Under a drone's belly, the control board of its camera gimbal needs a cover against drizzle and fingers. Take the pan axis at the top face of the 61 x 63 mm plate that carries the board as datum: the plate has 2.5 mm holes at (±26, ±27), the 56 mm square board has its corners cut by 8 mm, its plugs reach z 14.6, and the plate hangs by soft dampers, 14 mm across, at (±39, ±22), from a second plate at z 20. A lead with a plug 10.3 mm wide comes down at (−3, −21.4), and M3 screws at (±24, ±36.5) in the upper plate are driven from below, and their heads reach down to z 17; 3,000 covers a year.

Height is the tight dimension. The roof lies at z 16.5 and is 1.4 mm thick, so it clears the plugs by 0.5 mm and leaves 3.5 mm below the upper plate for the dampers to work in.

The box covers the plate's 61 x 63 mm, and its walls lean 0.6° for the mould. Inside, four pillars come down at the plate's holes and take thread-forming screws from below, so no screw shows on top. They fit in the board's cut corners with 0.75 mm to spare. Each stands 0.4 mm outward of its screw hole both ways, while the hole is in line with the plate's; at 0.6 mm the pillars would break out of the box's round corners by 0.1 mm just under the roof, which catches in the mould.

A 14 x 6 mm slot in the roof lets the lead through, plug first. Stepped hollow blocks with 1.2 mm walls stand in front and at both sides, clear of the dampers. One of them covers a mounting screw, so it has a 6.6 mm hole for the driver. That block's top lies at z 13.5, 3 mm lower than the roof, which gives the screw's head 3.5 mm too. With its top at z 15.5 the head would hang only 1.5 mm over it: it could dip into the hole, but with more than 0.5 mm of sway it would knock on the rim. I mould the cover in PC-ABS and paint it; 3,000 a year pay for the mould.

CAD program (CadQuery, mm):

```python
"""Base cover. A box over the board, with stepped blocks before it and at both sides. The part's z = 0 is the plate's top face; the heights in the constants count from 113.5 below it."""

import math
import cadquery as cq

SIDES = (1, -1)
PILOT = 1.7
PLATE_T = 1.5
WALL, CASE_WALL = 1.4, 1.2  # the box; the blocks
DRAFT = 1
DEEP_DRAFT = 0.6
MOUNT = (48, 73)
CARRIER_Z = 112
BASE, BASE_TOP, BASE_SCREWS = (61, 63), 130, (52, 54)
BASE_BLOCKS = [(-41, 6, -42, -31.7, 111, 127), (10, 18, -38, -29, 113.5, 126), (28.5, 39, -40, -31.7, 108, 120), (30.7, 44, -12, 4, 108, 127), (43.3, 54, -12, 12, 117, 130), (47, 53.4, -31, -11.1, 121, 129),
               (-39, -29, -8, 8, 113.5, 124)]  # the cover's stepped blocks, hollow from below: x from and to, y from and to, z from and to
BASE_WEBS = [(-29, 4.5, -32.5, -28, 126.5), (23, 33, -32.5, -29, 119.5), (28, 31.5, -10.5, 2.5, 126.5)]  # they tie on the three blocks that hang down beside the plate
DROP_X, DROP_Y, DROP_SLOT = -3, -21.4, (14, 6)  # where the gimbal's lead comes down, from the yaw axis; its plug passes the slot head first
CUP_LOW = 107


def corners(across, along):
    return [(sx * across / 2, sy * along / 2) for sx in SIDES for sy in SIDES]


def lean(depth, angle=DRAFT):
    """What a drafted wall gains over that depth."""
    return depth * math.tan(math.radians(angle))


COVER_Z = CARRIER_Z + PLATE_T


def rounded(width, depth, radius):
    return cq.Sketch().rect(width, depth).vertices().fillet(radius)


def cover_block(block, wall, low=None):
    """One of the stepped blocks, widest at the cover's rim; with a wall, the hollow in it from that low level up."""
    x0, x1, y0, y1, bottom, top = block
    widest = max(bottom, COVER_Z)
    if low is None:
        levels = [(z, -lean(abs(z - widest))) for z in sorted({bottom, widest, top})]
    else:
        levels = [(z, lean(widest - z) - wall) for z in (low, top - wall)]
    sections = [
        rounded(x1 - x0 + 2 * grow, y1 - y0 + 2 * grow, 2 + grow).moved(
            cq.Location(cq.Vector((x0 + x1) / 2, (y0 + y1) / 2, z - COVER_Z))
        )
        for z, grow in levels
    ]
    return cq.Workplane().placeSketch(*sections).loft(ruled=True)


def cover_room(wall):
    height = BASE_TOP - COVER_Z
    return (
        cq.Workplane()
        .placeSketch(rounded(BASE[0] - 2 * wall, BASE[1] - 2 * wall, 5 - wall))
        .extrude(height - wall, taper=DEEP_DRAFT)
    )


height, front = BASE_TOP - COVER_Z, BASE_BLOCKS[0]

cover = cover_block(front, 0)
for block in BASE_BLOCKS[1:]:
    cover = cover.union(cover_block(block, 0))
# raised plate on the front
cover = cover.union(cq.Workplane().center(-7, front[2]).rect(21, 2.4).extrude(11, taper=DRAFT))
for block in BASE_BLOCKS:
    cover = cover.cut(cover_block(block, CASE_WALL, CUP_LOW))
for x0, x1, y0, y1, top in BASE_WEBS:
    cover = cover.union(
        cq.Workplane()
        .center((x0 + x1) / 2, (y0 + y1) / 2)
        .rect(x1 - x0, y1 - y0)
        .extrude(top - COVER_Z, taper=DRAFT)
    )
cover = cover.union(cover_room(0)).cut(cover_room(WALL))

for x, y in corners(*BASE_SCREWS):  # pillars, inside the drafted corners
    pillar = cq.Solid.makeCone(3.2, 3.4, height - WALL / 2)
    cover = cover.union(
        cq.Workplane(obj=pillar).translate((x + math.copysign(0.4, x), y + math.copysign(0.4, y), 0))
    )
for x, y in corners(*BASE_SCREWS):
    pilot = cq.Solid.makeCone(PILOT / 2 + 0.05, PILOT / 2 + 0.05 - lean(height - 2 * WALL, DEEP_DRAFT), height - 2 * WALL)
    cover = cover.cut(cq.Workplane(obj=pilot).translate((x, y, 0)))

cover = cover.cut(
    cq.Workplane(origin=(0, 0, height))
    .pushPoints([(DROP_X, DROP_Y)])
    .slot2D(*DROP_SLOT, 90)
    .extrude(-5)  # down through the front block's top, which lies 3 lower
)
cover = cover.cut(
    cq.Workplane(origin=(0, 0, height))
    .pushPoints([(-MOUNT[0] / 2, -MOUNT[1] / 2)])  # for the driver
    .circle(3.3)
    .extrude(-5)
)

result = cover
```
